A hinged plastic hood falls shut against a flat upright frame. Two buffers near its lower corners must take the knock and then hold the hood's rim 2 mm off the frame. At rest each carries 1 to 2 N. We use 800 a year, and the same piece must fit both corners.

The datum is a point on the hood's inner floor, at the rim. From 2.6 mm outboard of it the floor is flat. Inboard of that line it rolls downward over a shoulder of 8 mm radius. Going in from the rim, the floor rises by 3 degrees and the shoulder drifts toward the hood's middle by 3 degrees. The frame's lower bar begins level with the datum and is 5.5 mm high. The buffer is fixed to the hood only. It meets detergent and 70% ethanol.

The floor keeps one section along its length, so a rubber profile cut into short pieces fits it. I choose EPDM, which stands ethanol and detergent.

The section is a D, 16 mm wide and 16 mm high, with 7 mm radii on top. Its sole is hollowed to the 8 mm shoulder, and a heel reaches 3 mm down over it. This gives the glue a large area and locates the piece sideways.

Each piece is 18 mm long: 16 mm lie in the hood and 2 mm stand out to meet the frame. Because floor and shoulder both lean by 3 degrees, a square end would touch on one corner. Both ends must therefore be cut at that slant, as mirror images. Turned end for end, the piece then serves the other corner.

The sideways slant must also run the right way. With the reverse slant, the end would stand 6 degrees off the frame and touch only at its heel-side edge, 0.8 mm too early, with a gap of 1.7 mm at the other edge. At floor level the piece is therefore 17.2 mm long on the heel side and 18.8 mm on the other, and its end lies flat on the frame.

The part in CadQuery (millimetres):

```python
"""Buffer. A length of profile with both ends cut at a slant: turned end for end, it serves either side.

The origin lies on the hood's floor at the piece's mid-length, 7 mm in from the datum at the rim; x points outboard and z up.
"""

from math import radians, tan
import cadquery as cq

SIDES = (-1, 1)  # the two ends of the piece
HOOD_T = 3
DRAFT = 3
SLOPE = tan(radians(DRAFT))
TROUGH_W = 226
TROUGH_BLEND = 5
BUFFER, BUFFER_R, BUFFER_L, BUFFER_X, BUFFER_HEEL = 16, 7, 18, 115, 3


def buffer_section():
    """A D whose hollow sole lies on the hood's floor and on the round shoulder of its trough, which falls away toward -x."""
    shoulder = TROUGH_BLEND + HOOD_T
    brink = TROUGH_W / 2 - HOOD_T + shoulder * (1 - SLOPE) - BUFFER_X
    hollow = cq.Sketch().rect(3 * shoulder, 3 * shoulder).vertices().fillet(shoulder).reset()
    return (
        cq.Sketch()
        .push([(0, (BUFFER - BUFFER_HEEL) / 2)])
        .rect(BUFFER, BUFFER + BUFFER_HEEL)
        .reset()
        .vertices(">Y")
        .fillet(BUFFER_R)
        .reset()
        .push([(brink + shoulder / 2, -1.5 * shoulder)])
        .face(hollow, mode="s")
        .reset()
    )


part = (
    cq.Workplane("XZ", origin=(0, BUFFER_L, 0))
    .placeSketch(buffer_section())
    .extrude(2 * BUFFER_L)
)
for s in SIDES:
    # Flat on the frame: the piece is longer outboard than at its heel, and shorter toward its top
    end = cq.Plane(origin=(0, s * BUFFER_L / 2, 0), xDir=(1, 0, 1), normal=(-SLOPE, s, SLOPE))
    part = part.cut(cq.Workplane(end).rect(4 * BUFFER_L, 4 * BUFFER_L).extrude(2 * BUFFER_L))

result = part
```
